The front of a walking robot's shin is a flat machined strut, 24 mm wide and about 100 mm long, that meets chair legs and table frames first. Design a guard for it that a technician can replace when it is scarred. The strut has four M3 threads, 15 mm apart across and 68 mm apart along, centred on its width. The guard carries no load besides knocks and is used in dry rooms. It must not stand out beyond the strut's edges. We need 400 a year.

A knock should mark a cheap piece and not the machined strut, so this is a plain flat strip of 1.5 mm 5052-H32 sheet. It is cut by laser with its holes in the same pass, then tumbled to take the edge off. No bend or tool is needed.

At 23 mm it stays 0.5 mm inside the strut on both sides. It is 84 mm long, which leaves 8 mm from the screws' centres to each end. The corners are rounded to 3 mm so that they don't catch.

The four holes are 3.4 mm, clearance for M3. Button heads, up to 5.7 mm across, stay over 1 mm inside the long edges, and their low domes let things slide off.

CAD program (CadQuery, mm):

```python
"""Shin strip."""

import cadquery as cq

CLEARANCE = {2: 2.4, 2.9: 3.4, 3: 3.4, 4: 4.5, 5: 5.5, 6: 6.6}

STRIP = (23, 84, 1.5)

wide, long, thick = STRIP
result = (
    cq.Workplane("XY")
    .box(wide, long, thick, centered=(True, True, False))
    .edges("|Z")
    .fillet(3)
    .faces(">Z")
    .workplane(origin=(0, 0, thick))
    .rarray(15, 68, 2, 2)
    .hole(CLEARANCE[3])
)
```
